- Carries and turns a driven wheel of a field robot.
- Datum: the leg's inner face; z outward along the axle, in mm.
- Gearbox: hollow output, bore 38, from z 0 back to −104, with a key of 10 × 8 × 90.
- Two 32008 taper roller bearings (bore 40) at z 13 to 32 and 114 to 133. An M40 × 1.5 lock nut, 9 wide, sets them from the inner side.
- Cassette shaft seal 50 × 72 × 10 at z 139 to 149. Its lips run on its own sleeve, which sits on the shaft.
- Wheel flange: bore 46.2, 20 long, its back at z 159.5. It must run true and never loosen.
- Wheel middle at z 164.5, tyre radius 360.
- Loads: 800 N m peak torque, 5 kN upward at a bump, and 1 kN sideways at the tread.
- Wet soil and hosing outside the seal.
- 300 a year.

Every neighbour sits on a round seat, and the diameters rise from the gearbox to the seal. The shaft is therefore turned from 304 bar, with the keyseat milled.

The 38 mm journal reaches 100 mm into the gearbox. The 40 mm length carries both bearings and the lock nut's thread. A 50 mm collar is the outer bearing's shoulder and the seat of the seal's sleeve, which spares the soft 304 the lips' wear. Its outer face locates the flange, which is welded on over the 46 mm nose and then turned true.

Bending at the outer bearing is 5 kN × 41 mm + 1 kN × 360 mm = 565 N m, or 90 MPa at 40 mm diameter. Torque governs at the keyseat. Counting only the 33 mm round left beneath it, 800 N m gives 113 MPa of shear, just under the 120 or so at which 304 yields. Peak torque must stay limited.

The model, in build123d:

```python
"""Wheel shaft."""

import math
from build123d import *

DISC_Z = 10
FLANGE_T = 15
FLANGE_Z = DISC_Z - FLANGE_T
SHAFT_NOSE_D = 46
TRACK = 2000
LEG_Y = 835
DRIVE_BEARINGS = (13, 114)
JOURNAL_R, JOURNAL_L, KEY_Z, KEY_HALF, KEY_DEPTH = 19, 100, -50, 40, 5  # in the gearbox's hollow output
FACED = 0.5
WHEEL_Z = TRACK / 2 - LEG_Y - FACED
Y = Vector(0, 1, 0)


def on_plane(plane, points):
    """Corners (u, v) or (u, v, radius) of a plane, as (point, radius)."""
    return [(plane.from_local_coords((p[0], p[1], 0)), p[2] if len(p) > 2 else 0) for p in points]


def at_y(y, points):
    return on_plane(Plane.XZ.offset(-y), points)


def outline(points):
    """The flat face inside these corners, each rounded by its radius as far as its sides allow."""
    ps, n = [p for p, _ in points], len(points)
    ways = [(ps[(k + 1) % n] - ps[k]).normalized() for k in range(n)]
    turns = [math.radians(ways[k - 1].get_angle(ways[k])) for k in range(n)]
    cuts = [r * math.tan(turn / 2) for (_, r), turn in zip(points, turns)]
    room = [min(1, (ps[(k + 1) % n] - ps[k]).length / max(cuts[k] + cuts[(k + 1) % n], 1e-9)) for k in range(n)]
    cuts = [cut * min(room[k - 1], room[k]) for k, cut in enumerate(cuts)]
    edges = []
    for k in range(n):
        start, end = ps[k] + ways[k] * cuts[k], ps[(k + 1) % n] - ways[k] * cuts[(k + 1) % n]
        if cuts[k] > 1e-6:
            edges.append(Edge.make_tangent_arc(ps[k] - ways[k - 1] * cuts[k], ways[k - 1], start))
        if (end - start).length > 1e-6:
            edges.append(Edge.make_line(start, end))
    return Face(Wire(edges))


def pad(points, way, mode=Mode.ADD):
    """Extrudes an outline along a vector."""
    extrude(outline(points), amount=way.length, dir=way.normalized(), mode=mode)


def pocket(points, way):
    pad(points, way, Mode.SUBTRACT)


def slot(a, b, w):
    """Corners of a slot of width w between the centres a and b."""
    along = (Vector(b) - Vector(a)).normalized() * (w / 2)
    across = Vector(-along.Y, along.X)
    return [(p.X, p.Y, w / 2) for p in (Vector(a) - along - across, Vector(b) + along - across, Vector(b) + along + across,
                                        Vector(a) - along + across)]


def turned(profile, mode=Mode.ADD):
    """Revolves a profile of (radius, z) about z."""
    revolve(outline(at_y(0, profile)), Axis.Z, mode=mode)


with BuildPart() as part:  # M40 x 1.5 for the lock nut, DIN 6885 keyseat
    shoulder, nose, r = DRIVE_BEARINGS[1] + 19, WHEEL_Z + 52, JOURNAL_R - 0.02
    turned([(0, -JOURNAL_L), (r - 1, -JOURNAL_L), (r, 1 - JOURNAL_L), (r, 1), (20, 2), (20, shoulder), (24, shoulder), (25, shoulder + 2),
            (25, WHEEL_Z + FLANGE_Z), (SHAFT_NOSE_D / 2, WHEEL_Z + FLANGE_Z), (SHAFT_NOSE_D / 2, nose - 6), (18, nose), (0, nose)])
    pocket(at_y(JOURNAL_R - KEY_DEPTH, slot((0, KEY_Z - KEY_HALF), (0, KEY_Z + KEY_HALF), 10)), Y * 6)

result = part.part
```
